Needed: 20,000 a year of the small gear on a solar toy's motor, turning at about 2,800 rpm and running dry. Distances are along the shaft from the end of the motor's boss. The shaft is 2 mm across and ends at 6.8 mm. A plywood plate surrounds it up to 1.8 mm with a 6.1 mm hole, and a second plate begins at 11.8 mm.

The mating gear is acetal, with 56 teeth, module 0.5, 20 degrees and a profile shift of −0.4, on 16.5 mm centres. Its teeth are thinned by 0.2 mm for backlash and lie between 2.55 and 6.05 mm, side play included. The ratio must be 5.6 to 1. A stalled motor on a battery gives 2.7 mN m, which must not slip. A pupil pushes the part on by hand, with nothing to measure.

A ratio of 5.6 to 1 against 56 teeth means 10 teeth. So few would be undercut, so they get a profile shift of +0.4. This matches the gear's −0.4 and keeps the standard centres. The tips are then 6.4 mm across. I mould the part in nylon, which runs dry against acetal.

The teeth are 5.5 mm long and cover the gear's whole band, side play included. A 3.8 mm hub, 2 mm long, reaches into the plate's hole and lengthens the seat.

The bore guides the shaft at 2.05 mm, then three ribs, 2.5 mm long, grip it by 0.08 mm. A grip of only 10 N at 1 mm radius holds 10 mN m, well over 2.7. A shoulder stops the shaft at 6.5 mm, which leaves 0.3 mm between hub and boss, so pushing it home sets its place. Beyond the shoulder a 1.3 mm hole runs through to the end.

CAD program (CadQuery, mm):

```python
"""Pinion. The teeth stand on z = 0, 2.3 mm from the end of the motor's boss; the hub points to the motor."""

import math
import cadquery as cq

LEAD_IN = 0.3  # at the bore's mouth
DRAFT = 1  # of the mouldings
GUIDE_BORE = 2.05
RIB_BORE = 1.92  # inside the ribs' crests: 0.08 tight
RIBS = 3
RIB_W = 0.35
RIB_RAMP = 0.5
PINION_RIB_L = 2.5
MODULE = 0.5
PRESSURE_ANGLE = 20
PINION_TEETH = 10
SHIFT = 0.4  # plus on the pinion, minus on the gear
DEDENDUM = 1.5  # in modules
TOOTH_APEX = 1  # under the involute the flanks run to a point at this radius, which clears the gear's tips
ROOT_R = 0.15
PINION_FACE = 5.5
PINION_HUB_D = 3.8
PINION_HUB_L = 2
PINION_GRIP = 6.5  # depth of the shaft's seat
PINION_CORE = 1.3


def lean(height):
    """What a moulded wall of this height gives way by its draft."""
    return height * math.tan(math.radians(DRAFT))


def bore_section(d, start, end):
    """Half section of a bore along z, to be revolved, with a lead-in at its start."""
    return (
        cq.Workplane("XZ")
        .polyline([(0, start), (d / 2 + LEAD_IN, start), (d / 2, start + LEAD_IN), (d / 2, end), (0, end)])
        .close()
    )


def ribbed_bore(start, end, rib_length):
    """The room in a hub along z: the shaft enters at its start, and meets the ribs toward its end."""
    foot = cq.Workplane("XY", origin=(0, 0, end - rib_length))
    ribs = foot.polarArray(GUIDE_BORE / 2, 0, 360, RIBS).rect(RIB_W, RIB_W).extrude(rib_length)
    crests = foot.circle(RIB_BORE / 2).extrude(rib_length)
    lead_in = cq.Solid.makeCone(GUIDE_BORE / 2, RIB_BORE / 2, RIB_RAMP, pnt=cq.Vector(0, 0, end - rib_length))
    return (
        bore_section(GUIDE_BORE, start, end)
        .revolve(360, (0, 0), (0, 1))
        .cut(ribs)
        .union(crests)
        .union(lead_in)
    )


def gear(teeth, shift, width):
    """Involute teeth, the first of them on +x."""
    alpha = math.radians(PRESSURE_ANGLE)
    pitch = MODULE * teeth / 2
    base, tip, root = pitch * math.cos(alpha), pitch + MODULE * (1 + shift), pitch - MODULE * (DEDENDUM - shift)
    thickness = MODULE * (math.pi / 2 + 2 * shift * math.tan(alpha))

    def flank(r, side):
        angle = math.acos(min(base / r, 1))
        half = thickness / (2 * pitch) + math.tan(alpha) - alpha - (math.tan(angle) - angle)
        return r * math.cos(half), side * r * math.sin(half)

    foot = max(base, root + 2 * ROOT_R)
    radii = [foot + (tip - foot) * (k / 5) ** 1.5 for k in range(6)]
    left, right = ([flank(r, side) for r in radii] for side in (1, -1))
    tooth = (
        cq.Workplane("XY")
        .moveTo(TOOTH_APEX, 0)
        .lineTo(*left[0])
        .spline(left)
        .threePointArc((tip, 0), right[-1])
        .spline(right[::-1])
        .close()
        .extrude(width)
    )
    body = cq.Workplane("XY").circle(root).extrude(width)
    for k in range(teeth):
        body = body.union(tooth.rotate((0, 0, 0), (0, 0, 1), 360 * k / teeth))
    return (
        body.edges("|Z")
        .filter(lambda e: abs(math.hypot(e.Center().x, e.Center().y) - root) < 1e-4)
        .fillet(ROOT_R)
    )


shoulder = PINION_GRIP - PINION_HUB_L
hub = cq.Solid.makeCone(
    PINION_HUB_D / 2 - lean(PINION_HUB_L), PINION_HUB_D / 2, PINION_HUB_L, pnt=cq.Vector(0, 0, -PINION_HUB_L)
)
pinion = (
    gear(PINION_TEETH, SHIFT, PINION_FACE)
    .union(hub)
    .cut(ribbed_bore(-PINION_HUB_L, shoulder, PINION_RIB_L))  # the shaft is pressed in as far as the shoulder
    .cut(cq.Workplane("XY").circle(PINION_CORE / 2).extrude(PINION_FACE))
)

result = pinion
```
